This panel closes the front of a water chiller and carries its controls; 200 are needed a year. The frame's opening is 300 mm wide and 540 mm high, with M5 threads at 280 x 460 mm about its centre, the datum. The panel holds a temperature controller needing a 112 x 60 mm cut-out, high enough to read from standing, a 12 mm pilot lamp beside it, and, in front of the panel, a separate 296 x 120 mm switch plate centred 52 mm up, with four M3 screws at 230 x 100 mm, a 22 x 30 mm rocker switch 80 mm right of centre and an earth stud 30 mm right of centre and 30 mm below the plate's own centre. The controller and the lamp run on 230 V, so the panel needs an earth stud of its own: an M5 x 8 weld stud on its back, 60 mm right of the datum, seen from the front, and 60 mm below it.

The panel has to look flat and not drum, so it is 1.5 mm steel sheet with a 15 mm flange folded in at top and bottom. At 296 x 536 mm it leaves a 2 mm gap all round. The M5 holes are 6.5 mm, which absorbs the welded frame's tolerance.

The controller's cut-out sits 190 mm above centre, near the top edge, with the pilot lamp's 12.3 mm hole to its left.

Behind the switch plate the panel only makes room. A 34 x 42 mm window clears the rocker switch by 6 mm a side, so the plate alone sets the switch's fit. A 22 mm hole clears the earth stud and its nut. Four 6 mm holes take riveted M3 inserts, because the sheet is too thin to tap.

All openings are laser cut in one pass before bending. Outer edges are broken and the panel's own earth stud is welded to its back; the stud is a bought part, so the model leaves it out. Then the panel is powder coated with the stud masked, so that the earth terminal meets bare metal.

The model, in OpenSCAD:

```openscad
// Chiller front.

$fn = 96;
eps = 0.01;

// The corners of a dx by dy rectangle about (x, y).
function grid(dx, dy, x = 0, y = 0) =
    [for (i = [-1, 1], j = [-1, 1]) [x + i * dx / 2, y + j * dy / 2]];

WIDE_5 = 6.5;  // M5 clearance across bends and welds
SKIN = 1.5;
SHEET = 2;
RIVET_HOLE_3 = 6;  // M3 serrated rivet bush for thin sheet
TUBE = 40;
DECK_Z = 720;
CASTOR_H = 88;
BAR_T = 10;
FRAME_Z = CASTOR_H + BAR_T;
RING_Z = [FRAME_Z + TUBE / 2, DECK_Z - SHEET - TUBE / 2];  // middles of the lower and upper rails
POST_H = RING_Z[1] - RING_Z[0] - TUBE;
PANEL_GAP = 2;
PANEL_FLANGE = 15;
PANEL_H = POST_H - 2 * PANEL_GAP;
STRIP_W = 20;
STRIP_PITCH = 460;
CHILLER_W = 380;
THERMOSTAT_AT = [-10, 190];
THERMOSTAT_CUT = [112, 60];
PILOT_AT = [-118, 170];
PILOT_D = 12;
BAND_Y = 52;
BAND_HOLES = grid(230, 100);
ROCKER_AT = [80, 0];
ROCKER_CUT = [22, 30];
BAND_EARTH = [30, -30];

function panel_holes(span) = grid(span - STRIP_W, STRIP_PITCH);

module bore(points, d, depth) {
    for (p = points)
        translate([p[0], p[1], -depth - eps])
            cylinder(d = d, h = depth + 2 * eps);
}

module window(at, size, depth, radius = 2) {
    translate([at[0], at[1], -depth - eps])
        linear_extrude(depth + 2 * eps)
            offset(r = radius)
                square([size[0] - 2 * radius, size[1] - 2 * radius], center = true);
}

// A rectangle from bottom to top with its two upper corners rounded.
module round_top(half, bottom, top, radius) {
    hull() {
        for (side = [-1, 1])
            translate([side * (half - radius), top - radius])
                circle(radius);
        translate([-half, bottom])
            square([2 * half, top - radius - bottom]);
    }
}

// The section of a sheet bent down at both ends.
module folded(half, flange, thickness) {
    difference() {
        round_top(half, -flange, 0, 2 * thickness);
        round_top(half - thickness, -flange - eps, -thickness, thickness);
    }
}

// A panel for an opening of that span, its face on z = 0, folded in at top and bottom.
module panel_blank(span, flange = PANEL_FLANGE) {
    rotate([90, 0, 90])
        linear_extrude(span - 2 * PANEL_GAP, center = true)
            folded(PANEL_H / 2, flange, SKIN);
}

module panel() {
    span = CHILLER_W - 2 * TUBE;
    difference() {
        panel_blank(span);
        bore(panel_holes(span), WIDE_5, SKIN);
        window(THERMOSTAT_AT, THERMOSTAT_CUT, SKIN, 1);
        bore([PILOT_AT], PILOT_D + 0.3, SKIN);
        translate([0, BAND_Y, 0]) {
            window(ROCKER_AT, [ROCKER_CUT[0] + 12, ROCKER_CUT[1] + 12], SKIN);
            bore(BAND_HOLES, RIVET_HOLE_3, SKIN);
            bore([BAND_EARTH], 22, SKIN);  // round the switch plate's earth stud
        }
    }
}

panel();
```
